Design the plate that gives a robot arm its standard tool face, ISO 9409-1-50-4-M6, 16 mm above the top of the drum that carries it. With that drum face as z = 0, the drum has a 70 mm bore, a 90 mm outside, six M3 threads on an 80 mm circle from 0° and a 3 mm dowel at 30°; wires come up on the axis inside it and need to bend aside in a space reaching z = 4. Tools weigh up to 6 kg with their centre 80 mm beyond the face, an emergency stop adds up to 48 N m about the axis, tools are changed often, and 200 plates a year are needed.

The standard fixes the front: a 63 mm boss, a 31.5 mm recess 6 mm deep, four M6 threads on 50 mm and a 6 mm dowel hole. My freedom lies behind it. I turn the plate from 6061-T6 bar.

A 2 mm register, 0.03 mm under the drum's bore, centres it. The outer rim is 6 mm thick, with the six M3 heads sunk just below its face. Their friction holds about 6 × 2,200 × 0.15 × 0.04 = 79 N m, against 48 N m.

Round the tool screws the metal is 18 mm deep, so the M6 threads run right through and have ample length in aluminium for frequent changes. In the middle I hollow the back to z = 5. The wires get their bend there, and 5 mm of metal remains under the recess.

CAD program (CadQuery, mm):

```python
"""Tool flange. Z = 0 lies 98 mm below the drum's face; the tool face looks up."""

import math
import cadquery as cq

FLANGE_REACH = 114  # Z of the tool face
LEAD_IN = 0.5
FIT = 0.03
SLIP = 0.02
CLEAR = {1.6: 1.8, 2: 2.4, 2.5: 2.7, 3: 3.4, 4: 4.5, 5: 5.5, 6: 6.6, 8: 9}


class SMALL:
    m = 3


class DRUM:
    d, bore, top, pcd, screws = 90, 70, 98, 80, 6


class TOOL:
    d, rim, pcd, m, recess, recess_h, dowel = 63, 104, 50, 6, 31.5, 6, 6


def polar(r, angle):
    return r * math.cos(math.radians(angle)), r * math.sin(math.radians(angle))


def circle_of(pcd, count, start=0):
    return [polar(pcd / 2, start + k * 360 / count) for k in range(count)]


def broken(profile):
    """A profile whose points (r, z, c) are chamfered by c."""
    out = []
    for k, (r, z, *c) in enumerate(profile):
        for other in (profile[k - 1], profile[(k + 1) % len(profile)]) if c else ():
            share = c[0] / math.hypot(other[0] - r, other[1] - z)
            out.append((r + (other[0] - r) * share, z + (other[1] - z) * share))
        if not c:
            out.append((r, z))
    return out


FLANGE_PROFILE = broken([(0, DRUM.top + 5), (TOOL.pcd / 2 - 6, DRUM.top + 5), (TOOL.pcd / 2 - 6, DRUM.top - 2, LEAD_IN), ((DRUM.bore - FIT) / 2, DRUM.top - 2, LEAD_IN),
                         ((DRUM.bore - FIT) / 2, DRUM.top), (DRUM.d / 2, DRUM.top, LEAD_IN), (DRUM.d / 2, TOOL.rim, 1), (TOOL.d / 2, TOOL.rim), (TOOL.d / 2, FLANGE_REACH, LEAD_IN),
                         (TOOL.recess / 2, FLANGE_REACH, LEAD_IN), (TOOL.recess / 2, FLANGE_REACH - TOOL.recess_h), (0, FLANGE_REACH - TOOL.recess_h)])
DRUM_SCREWS, TOOL_SCREWS, TOOL_DOWEL = circle_of(DRUM.pcd, DRUM.screws), circle_of(TOOL.pcd, 4), [polar(TOOL.pcd / 2, 45)]
DRUM_DOWEL = [polar(DRUM.pcd / 2, 30)]
FLANGE_GRIP = 2.8

rim_face = cq.Workplane("XY", origin=(0, 0, TOOL.rim))
tool_face = cq.Workplane("XY", origin=(0, 0, FLANGE_REACH))

result = (
    cq.Workplane("XZ")
    .polyline(FLANGE_PROFILE)
    .close()
    .revolve(360, (0, 0, 0), (0, 1, 0))
    .copyWorkplane(rim_face)
    .pushPoints(DRUM_SCREWS)
    .cboreHole(CLEAR[3], 6, TOOL.rim - DRUM.top - FLANGE_GRIP)
    .copyWorkplane(rim_face)
    .pushPoints(DRUM_DOWEL)
    .hole(SMALL.m + SLIP)
    .copyWorkplane(tool_face)
    .pushPoints(TOOL_SCREWS)
    .hole(TOOL.m)
    .copyWorkplane(tool_face)
    .pushPoints(TOOL_DOWEL)
    .hole(TOOL.dowel, 8)
)
```
